The rotor of a turbomolecular pump turns at 60,000 rpm in an oiled ball bearing at its foot. This part carries the bearing, on rubber rings, in the pump's aluminium base. Heights are from the base's seat face, upward positive.

- Base: M30 x 1 thread from 0 to 9.5 mm, bore ending at 11.5 mm; below the seat, a 40 mm counterbore 6.5 mm deep
- Bearing: 8 x 22 x 7 mm, from 1 to 8 mm, a press fit on the shaft
- Rubber rings of 2 mm cord, squeezed to 1.5 mm: one around the bearing at 4.5 mm, one against each end face
- Aluminium clamp disc under the bearing: M25 x 1, 6 mm thick, top at -0.5 mm
- A 12 mm shaft passes out at the top; a cover lies 7 mm below the seat, and the oil felt in it reaches to 6.5 mm below
- Load: an estimated 68 N downward, plus the rotor's weight
- Surroundings: oil vapour, up to 5 mbar
- Service from below: removing the part must also draw off the worn bearing
- 1,500 a year

The bearing must float on rubber, yet come out with its holder. A 22.3 mm pocket leaves 0.15 mm around the bearing, and a groove 25 mm across squeezes the radial ring to 1.5 mm. The pocket is 10 mm high: 7 mm of bearing and 1.5 mm for each end ring. The clamp disc stops on a step at its mouth, so tightening cannot change that squeeze.

A lip with a 16 mm hole closes the top. When the holder is unscrewed, the lip pushes the bearing down the shaft. The M30 thread stays engaged for 8 mm, more than the bearing's 7 mm width.

Threads have play, so a 39.96 mm flange centres the holder in the 40 mm counterbore. Two 3.2 mm holes in the flange take a pin spanner from below.

It is turned from stainless steel 304. Both mating threads are aluminium, and aluminium on aluminium could seize between services. Relief grooves 2 mm wide let both threads run out before their stop faces.

The model, in build123d:

```python
"""Bearing holder. Drawn at its height above the floor. Screwed out from below, it draws a worn bearing off the shaft."""

from build123d import *

BEARING_Z, BEARING_W, DAMPER = 21, 7, 1.5
CLAMP_D = 25
CLAMP_H = 6
CLAMP_TOP = BEARING_Z - DAMPER
HOLDER_D, HOLDER_R, HOLDER_PINS, HOLDER_Z, HOLDER_SEAT, HOLDER_TOP = 30, 20, 17, CLAMP_TOP - CLAMP_H, 20, 31
HOLDER = [(HOLDER_R - 0.02, HOLDER_Z), (HOLDER_R - 0.02, HOLDER_SEAT - 0.5), (HOLDER_R - 0.5, HOLDER_SEAT), (HOLDER_D / 2, HOLDER_SEAT),
          (HOLDER_D / 2, HOLDER_TOP - 3), (HOLDER_D / 2 - 0.8, HOLDER_TOP - 2.2), (HOLDER_D / 2 - 0.8, HOLDER_TOP)]
HOLDER_BORE = [(CLAMP_D / 2, HOLDER_Z), (CLAMP_D / 2, CLAMP_TOP), (11.15, CLAMP_TOP), (11.15, BEARING_Z + BEARING_W + DAMPER), (8, BEARING_Z + BEARING_W + DAMPER), (8, HOLDER_TOP)]
HOLDER_RELIEF, DAMPER_GROOVE, CLAMP_RELIEF = (HOLDER_D / 2 - 0.7, HOLDER_SEAT, 2), (11 + DAMPER, BEARING_Z + 2, 3), (CLAMP_D / 2 + 0.2, CLAMP_TOP - 2, 2)


def outline(corners):
    """The face inside these corners."""
    with BuildSketch() as sketch:
        with BuildLine():
            Polyline([c[:2] for c in corners], close=True)
        make_face()
        for x, y, radius in (c for c in corners if len(c) == 3):
            fillet(sketch.vertices().sort_by_distance((x, y, 0))[0], radius)
    return sketch.face()


def section(outside, inside=0):
    """Half the section of a turned piece; inside is a profile or the radius of a plain bore."""
    if not isinstance(inside, list):
        inside = [(inside, outside[0][1]), (inside, outside[-1][1])]
    return Plane.XZ * outline([*outside, *inside[::-1]])


def groove(root, low, width, mouth):
    return section([(mouth, low), (mouth, low + width)], root)


with BuildPart() as part:
    revolve(section(HOLDER, HOLDER_BORE))
    revolve([groove(*HOLDER_RELIEF, HOLDER_R), groove(*DAMPER_GROOVE, 10), groove(*CLAMP_RELIEF, 10)], mode=Mode.SUBTRACT)
    with Locations((0, 0, HOLDER_SEAT)), PolarLocations(HOLDER_PINS, 2):
        Hole(1.6)

result = part.part
```
